Frame of a rotary evaporator's drive head; 3,000 a year. Origin: where hub axis (x, toward the flask) crosses tilt axis (y, toward the column); z is up. Millimetres.

- Hub: two 62 x 14 bearings, x -42 to -28 and 14 to 28. Outer rings slide; the hub enters with both fitted.
- Ends: a seal flange closes x -54, held by M4 screws from above and below at x -48. A motor plate closes x 28, M4 at z ±38.
- Tilt axle: 25 mm, from the column to y 50. An M5 keeper enters from below at y 103.
- Slope lock: an M8 stud from above at y 60 presses a shoe lying on the axle with 940 N. The shoe's lug, 6 wide, reaches z 14. The head slides over axle and shoe, and must turn the shoe with it.
- Housing: clamps a 4 mm thickness at x ±44, y 103.
- Circuit board: underside z 7, centre x -38, y 74; four M3, 30 x 38 apart.
- Load: 6.3 Nm about the tilt axis.
- Column face: y 123.

Two crossing bores and a dozen screw points have to keep their places to each other. At 3,000 a year a die-casting in A380 gives them in one piece, and only the seats, end faces and holes are machined.

- The die parts on the plane of both axes, so the bosses stand along its pull. Three slides core the bores.
- One 62.01 mm bore runs right through. Both bearings share its axis, and the hub slides in complete. The barrel round it has a 4 mm wall.
- The eye is reamed to 25 mm in a 32 mm boss.
- A keyway runs from the eye's rear to just past the stud, because the shoe's lug must pass along it when the head is hung. It then turns the shoe with the head. The eye's slide forms it too.
- A 13 mm wide rib rises to z 18 over the keyway. Without it only about 1 mm of wall would be left there.
- Flat wings, 4 mm thick, reach out to the housing screws and carry the board's four posts.

The part in build123d (millimetres):

```python
"""Carrier. The origin lies on the tilt axis at the column's face, so y here is the brief's y less 123."""

from functools import cache
from math import radians, tan
from build123d import *

UP = (0, 0, 1)
DOWN = (0, 0, -1)
LEFT = (-1, 0, 0)
RIGHT = (1, 0, 0)
FORE = (0, -1, 0)
SIDES = (-1, 1)
CUT = Mode.SUBTRACT
PITCH = {3: 0.5, 4: 0.7, 5: 0.8, 6: 1, 8: 1.25, 10: 1.5}
AXLE_D = 25
AXLE_END = -73
SHOE_LUG = (6, 14)
KNOB_Y = -63
KEEPER_Y = -20
KEEPER_SEAT = 19
HUB_Y = -123
REAR_SCREWS = [(s * 44, -20) for s in SIDES]
CARRIER_X, CARRIER_R, EYE_R, EYE_BACK, WING_T = (-54, 28), 35, 16, -10, 4
BEARING_D = 62
BEARING_SEAT = BEARING_D + 0.01
FLANGE_SCREW_X, FLANGE_SCREW_SEAT, PLATE_SCREW_R = -48, 36.5, 38
SPEED_BOARD, SPEED_BOARD_AT = (38, 46), (-38, -49, 7)


def spin(corners, mode=Mode.ADD, at=Location()):
    """Revolves (r, z) corners about Z."""
    with BuildSketch(Plane(at * Plane.XZ.location)) as section:
        Polygon(*corners, align=None)
    revolve(section.sketch, Axis.Z.located(at), mode=mode)


def post(at, along, d, length, draft=0, mode=Mode.ADD):
    """A round feature that narrows by its draft."""
    plane, end = Plane(origin=at, z_dir=along), d / 2 - length * tan(radians(draft))
    add(Solid.make_cone(d / 2, end, length, plane) if draft else Solid.make_cylinder(d / 2, length, plane), mode=mode)


def pad(at, size, height, draft=0, r=0, mode=Mode.ADD):
    """A rectangular feature that stands on the location at, or hangs under it if its height is negative."""
    with BuildSketch(Plane(at)) as outline:
        RectangleRounded(*size, r) if r else Rectangle(*size)
    extrude(outline.sketch, height, taper=draft, mode=mode)


def drilled(at, along, d, depth):
    return {"at": at, "along": along, "d": d, "depth": depth}


def tapped(at, along, m, depth):
    return drilled(at, along, round(m - PITCH[m] + 0.01, 1), depth + 3 * PITCH[m]) | {"tap": m, "tap_depth": depth}


def reamed(at, along, d, depth):
    return drilled(at, along, round(d) - (0.5 if d > 13 else 0.2), depth) | {"ream": d}


def drill(holes):
    for h in holes:
        r, wide = h["d"] / 2, h.get("tap", h.get("ream", h["d"])) / 2
        deep = h.get("tap_depth", h["depth"])
        corners = [(0, 0), (wide, 0), (wide, deep), (r, deep), (r, h["depth"]), (0, h["depth"] + 0.6 * r)]
        spin(dict.fromkeys(corners), CUT, toward(h["at"], h["along"]))


def toward(at, direction):
    return Plane(origin=at, z_dir=direction).location


def board_holes(size, at=(0, 0)):
    return [(at[0] + i * (size[0] / 2 - 4), at[1] + j * (size[1] / 2 - 4)) for i in SIDES for j in SIDES]


STUD_M = 8


def carrier_cores():
    """The three slides, each as (start, direction, diameter, length, draft), from well outside."""
    middle = sum(CARRIER_X) / 2
    return [*[((middle + s * 110, HUB_Y, 0), (-s, 0, 0), BEARING_D + 1.9, 110, 1.2) for s in SIDES], ((0, 40, 0), FORE, AXLE_D + 1.2, 129, 1)]


def shoe_keyway(mode=CUT):
    pad(Pos(0, 40, SHOE_LUG[1] - 2) * Rot(90, 0, 0), (SHOE_LUG[0] + 2.4, 7), 40 - AXLE_END - 1, 0.6, r=1.5, mode=mode)


@cache
def carrier_casting():
    left, right = CARRIER_X
    with BuildPart() as carrier:
        post((left - 3, HUB_Y, 0), RIGHT, 2 * CARRIER_R, right - left + 6)
        post((0, EYE_BACK + 1, 0), FORE, 2 * EYE_R, 85)
        pad(Pos(0, EYE_BACK - 32, 0), (14, 68), EYE_R + 2, 2, r=2)
        for s in SIDES:
            pad(Pos(right - 6, HUB_Y, s * 30), (18, 10), s * (PLATE_SCREW_R - 25.5), 2, r=2)
            post((FLANGE_SCREW_X, HUB_Y, s * 30), (0, 0, s), 10.5, FLANGE_SCREW_SEAT - 30, 3)
        with BuildSketch(mode=Mode.PRIVATE) as plan:
            Polygon((left - 1.4, HUB_Y - 40), (right + 1.6, HUB_Y - 40), (right + 1.6, EYE_BACK), (left - 1.4, EYE_BACK), align=None)
        extrude(plan.sketch, 45, both=True, taper=1.2, mode=Mode.INTERSECT)
        with BuildSketch() as wings:
            Polygon((-57, -12), (-57, -73), (-14, -73), (14, -27), (52, -27), (52, -12), align=None)
            fillet(wings.vertices(), 3)
        extrude(amount=WING_T / 2, both=True, taper=3)
        post((0, KNOB_Y, 0), UP, 18, 30, 2)
        post((0, KNOB_Y, 30), DOWN, 6.2, 13, 2.5, CUT)
        post((0, KEEPER_Y, 0), DOWN, 12, KEEPER_SEAT, 2)
        for p in board_holes(SPEED_BOARD, SPEED_BOARD_AT):
            post((*p, 1), UP, 6.8, SPEED_BOARD_AT[2] - 1, 3)
        for core in carrier_cores():
            post(*core, CUT)
        shoe_keyway()
    return carrier.part


CARRIER_HOLES = [
    reamed((0, EYE_BACK, 0), FORE, AXLE_D, EYE_BACK - AXLE_END + 3), tapped((0, KNOB_Y, 30), DOWN, STUD_M, 21), tapped((0, KEEPER_Y, -KEEPER_SEAT), UP, 5, 10),
    *[drilled((FLANGE_SCREW_X, HUB_Y, s * FLANGE_SCREW_SEAT), (0, 0, -s), 4.5, 8) for s in SIDES],
    *[tapped((CARRIER_X[1], HUB_Y, s * PLATE_SCREW_R), LEFT, 4, 10.2) for s in SIDES], *[drilled((*p, WING_T / 2), DOWN, 4.5, 5) for p in REAR_SCREWS],
    *[tapped((*p, SPEED_BOARD_AT[2]), DOWN, 3, 10.5) for p in board_holes(SPEED_BOARD, SPEED_BOARD_AT)]]

with BuildPart() as carrier:
    add(carrier_casting())
    for x, along in zip(CARRIER_X, (LEFT, RIGHT)):
        post((x, HUB_Y, 0), along, 90, 5, mode=CUT)
    post((CARRIER_X[0], HUB_Y, 0), RIGHT, BEARING_SEAT, CARRIER_X[1] - CARRIER_X[0], mode=CUT)
    drill(CARRIER_HOLES)

result = carrier.part
```
